- Keeps water off the control board inside a survey boat's hull, where drips and bilge water are expected. Leads must plug in from outside.
- Datum: board centre, on the flat metal plate below.
- Board: 110 x 76 x 1.6 mm, corners 3 mm. Solder legs reach 1.4 mm below it and must clear the plate.
- Nine sockets soldered on the board carry its weight. Shoulders 15 mm across, each with its own seal, stand 13 mm above it; above them are M10 x 0.75 necks, 8 mm long, with 2.5 mm nuts.
- Socket centres: (-44, ±29), (-44, ±10), (-22, ±29), (22, 29), (44, ±29).
- Board lamp at (-9, 13), seen through a 5 mm light pipe, which is glued in.
- Sponge ring on the plate: 3 mm thick, 114 x 80 mm inside, 123 x 89 outside; squeeze it by a third.
- Four M4 nuts are pressed into the plate, at (±66, ±22).
- 30 a year.

Nine sockets hold the board, so it can hang from the cover's roof and no lead need run inside. The cover is sintered PA12, because thirty a year doesn't justify a mould, and epoxy paint closes the pores.

The roof is 2.5 mm thick. With a 2.5 mm nut on top, 3 mm of each 8 mm neck still stands clear. Holes are 10.6 mm, and 5.2 mm for the light pipe. At 22 mm overall height the board hangs 4.9 mm above the plate and its solder legs 3.5 mm.

Inside there is 2 mm round the board. The wall foots on a rim 5 mm wide that covers the sponge ring. Four screw lugs, outside the rim, reach 2 mm lower than it does. They land on the plate and stop the 3 mm sponge at 2 mm, however hard the screws are tightened.

The part in FreeCAD (millimetres):

```python
"""Board cover. Seals the control board against the plate. The board's sockets stand through its roof, so no lead runs inside it."""

import FreeCAD as App
import Part
from FreeCAD import Vector

SIDES = (-1, 1)
CLEAR = {3: 3.4, 4: 4.5, 5: 5.5, 6: 6.6, 8: 9}  # clearance holes by thread
WALL = 3.5
LUG_T = 4
BOARD_SIZE = (110, 76)
BOARD_R = 3
POWER_SOCKETS = {"supply": (22, 29), "stop": (-44, 10), "coil": (-44, 29)}  # three poles; the others have four
SIGNAL_SOCKETS = {"port controller": (-22, 29), "starboard controller": (44, 29), "port servo": (-44, -29), "starboard servo": (44, -29), "receiver": (-44, -10), "autopilot": (-22, -29)}
SOCKETS = {**POWER_SOCKETS, **SIGNAL_SOCKETS}
HOOD_PLAY = 2
HOOD_WALL = 2.5
HOOD_RIM = 5
HOOD_H = 22
HOOD_GASKET_SET = 2
HOOD_LUGS = [(a * 66, b * 22) for a in SIDES for b in SIDES]
HOOD_HOLE = 10.6
LAMP_AT = (-9, 13)
PIPE_HOLE = 5.2


def bore(piece, places, d, depth=2 * WALL):
    """Drills the piece along z at each place, depth to either side of it."""
    return piece.cut([Part.makeCylinder(d / 2, 2 * depth, p - Vector(0, 0, depth)) for p in places])


def round_board(more, z, height):
    length, width = (size + 2 * (HOOD_PLAY + more) for size in BOARD_SIZE)
    block = Part.makeBox(length, width, height, Vector(-length / 2, -width / 2, z))
    corners = [e for e in block.Edges if abs(e.CenterOfMass.z - z - height / 2) < 0.01]
    return block.makeFillet(BOARD_R + HOOD_PLAY + more, corners)


def slot(x, y, r, height):
    """A slot on z = 0, its end centres at -x and x."""
    a, b = Vector(-x, y - r, 0), Vector(x, y - r, 0)
    c, d = Vector(x, y + r, 0), Vector(-x, y + r, 0)
    outline = Part.Wire([
        Part.LineSegment(a, b).toShape(),
        Part.Arc(b, Vector(x + r, y, 0), c).toShape(),
        Part.LineSegment(c, d).toShape(),
        Part.Arc(d, Vector(-x - r, y, 0), a).toShape(),
    ])
    return Part.Face(outline).extrude(Vector(0, 0, height))


hood = round_board(HOOD_WALL, HOOD_GASKET_SET, HOOD_H - HOOD_GASKET_SET)
hood = hood.makeFillet(1.5, [e for e in hood.Edges if e.CenterOfMass.z > HOOD_H - 0.01])
rim = round_board(HOOD_RIM, HOOD_GASKET_SET, LUG_T - HOOD_GASKET_SET + 1)
lugs = [slot(abs(HOOD_LUGS[0][0]), y, 6, LUG_T) for _, y in HOOD_LUGS[:2]]
hood = hood.multiFuse([rim] + lugs).removeSplitter()
hood = hood.cut(round_board(HOOD_RIM, 0, HOOD_GASKET_SET))
hood = hood.cut(round_board(0, 0, HOOD_H - HOOD_WALL))
hood = bore(hood, [Vector(*p, HOOD_H) for p in SOCKETS.values()], HOOD_HOLE)
hood = bore(hood, [Vector(*LAMP_AT, HOOD_H)], PIPE_HOLE)
hood = bore(hood, [Vector(*p, 0) for p in HOOD_LUGS], CLEAR[4])

result = hood.removeSplitter()
Part.show(result)
```
